A ring core of electrical steel, 119 mm inside, 127 outside and 30 wide with its edges rounded to 1 mm, is about to be wound with 320 turns of enamelled wire, three 0.85 mm strands at a time. Something has to lie between steel and copper so that the strands, pulled tight over the edges, can't rub through their enamel and short on the core.

It may add no more than 0.5 mm on any surface, since the finished coil barely clears its case at the bore. It stays in place for the life of the transformer, warm and out of reach. 20,000 cores a year.

Tape suits a closed ring: it goes on through the bore, follows the rounded edges and needs no joint. I use polyester tape, half-lapped all the way round on a toroidal taping machine, which handles 20,000 a year without a moulded part for each core.

The layer is 0.4 mm thick, inside the 0.5 allowed. It covers all four sides of the section evenly, so the copper above it lies level. Over the core's 1 mm edges the outside radius becomes 1.4 mm, a gentler bend for the 0.85 mm strands. The tape's ends overlap, and the copper wound over them keeps them from lifting, so no separate fastening is needed.

The part in CadQuery (millimetres):

```python
"""Core wrap."""

import cadquery as cq

PLAY = 0.2
CORE_ID, CORE_OD, CORE_W, CORE_R = 119, 127, 30, 1  # edges rounded for the wire
CORE_TAPE = 0.4
COIL_R = (CORE_ID + CORE_OD) / 4
under = 0
thickness = CORE_TAPE
gap = (PLAY, CORE_W / 2)  # a hairline that only marks the tape's ends; on the real core they overlap and leave no steel bare
angles = (0,)


def wound_ring(grow):
    section = (
        cq.Sketch()
        .push([(COIL_R, 0)])
        .rect((CORE_OD - CORE_ID) / 2 + 2 * grow, CORE_W + 2 * grow)
        .reset()
        .vertices()
        .fillet(CORE_R + grow)
    )
    return cq.Workplane("XZ").placeSketch(section).revolve(360, (0, 0, 0), (0, 1, 0))


ring = wound_ring(under + thickness).cut(wound_ring(under))
for angle in angles:
    slot = (
        cq.Workplane("XY")
        .box(3 * thickness, *gap)
        .translate((CORE_OD / 2 + under + thickness, 0, 0))
        .rotate((0, 0, 0), (0, 0, 1), 90 + angle)
    )
    ring = ring.cut(slot)

result = ring
```
